Loose rhinestones of 6 to 6.5 mm lie in a tilted bowl, and this disc, turning as the bowl's floor, has to bring them one by one, glue side down, to a vacuum nozzle. Stones rest against the bowl's wall at 61.5 mm radius; below the wall there is room for a radius of 62.4 mm. A soft brush ends 0.1 mm above the disc and must sweep out stones that lie upside down. The controller steps in 48ths of a turn, counted by an optical sensor under the disc at 50 mm radius. The nozzle picks a quarter turn round from the sensor, and a pocket must lie there at each count. The disc sits on a hub 30 mm across whose face is 4 mm above the disc's top, with an 11.95 mm spigot up to 13.5 mm and a 3 mm pin at 11 mm radius. An M6 hand screw holds it, and operators lift it out by hand. 200 are needed yearly.

The stone sets the pockets. A 6.5 mm stone against the wall has its centre at 61.5 − 3.25 = 58.25 mm, so the ring goes there. The pockets are 6.7 mm across, and 48 of them leave webs of 0.9 mm.

They are only 0.65 mm deep, about the height of the stone's girdle. A stone lying glue side down is held while the brush rides over its crown. One lying upside down keeps its rim above the disc, and the brush can roll it out.

I turn the disc from 6061 on both faces, 124 mm across and 3 mm thick. On the mill, flat end mills then sink the pockets and the sensor's marks, and drills make the other holes. A 6.7 mm drill has a point 2 mm long, so it can't cut a flat pocket 0.65 mm deep. The back has 48 blind marks, 3.5 mm wide and 1.5 mm deep, for the sensor. Each is in line with a pocket, and a quarter turn is 12 steps of 7.5°, so with a mark over the sensor a pocket lies under the nozzle. The middle rises as a cone to 9 mm, with a neck to 14 mm. That is 0.5 mm above the spigot, so the hand screw clamps the disc and not the hub. Two M3 threads at 20 mm radius take studs to lift it by. It is anodised.

The model, in CadQuery:

```python
"""Disc 6 mm."""

import cadquery as cq

DISC_R = 62
DISC_T = 3
POCKETS, PICK_ANGLE, STONES, POCKET_PLAY = 48, 45, (2, 3, 4, 6.5), 0.2  # trade sizes SS6, SS10, SS16 and SS28 to SS30
POCKET_DEPTH = (0.25, 0.35, 0.45, 0.65)
WALL_R = 61.5
POCKET_R = [WALL_R - stone / 2 for stone in STONES]  # a stone that lies against the wall lies on the ring of pockets
INDEX_R, INDEX_MARK = 50, (3.5, 1.5)  # marks in the disc's back, which the sensor counts
HUB_H = 4
BOSS_H = 9
DISC_TOP = 14
DRIVE_PIN_R = 11
GRIP_R = 20

k = 3

clock = PICK_ANGLE - 180
disc = (
    cq.Workplane("XZ")
    .polyline([
        (15.5, -DISC_T), (DISC_R, -DISC_T), (DISC_R, 0), (28, 0), (24, BOSS_H),
        (8, BOSS_H), (8, DISC_TOP), (6, DISC_TOP), (6, HUB_H), (15.5, HUB_H),
    ])
    .close()
    .revolve(360, (0, 0, 0), (0, 1, 0))
)
pockets = (
    cq.Workplane("XY")
    .polarArray(POCKET_R[k], clock, 360, POCKETS)
    .circle((STONES[k] + POCKET_PLAY) / 2)
    .extrude(-POCKET_DEPTH[k])
)
index_marks = (
    cq.Workplane("XY", origin=(0, 0, -DISC_T))
    .polarArray(INDEX_R, 0, 360, POCKETS)
    .circle(INDEX_MARK[0] / 2)
    .extrude(INDEX_MARK[1])
)
drive_pin_hole = (
    cq.Workplane("XY", origin=(0, 0, BOSS_H))
    .center(0, DRIVE_PIN_R)
    .circle(3.2 / 2)
    .extrude(-(BOSS_H - HUB_H))
)
grip_holes = (
    cq.Workplane("XY", origin=(0, 0, BOSS_H))
    .pushPoints([(-GRIP_R, 0), (GRIP_R, 0)])
    .circle(3 / 2)
    .extrude(-(BOSS_H + DISC_T))
)

result = disc.cut(pockets).cut(index_marks).cut(drive_pin_hole).cut(grip_holes)
```
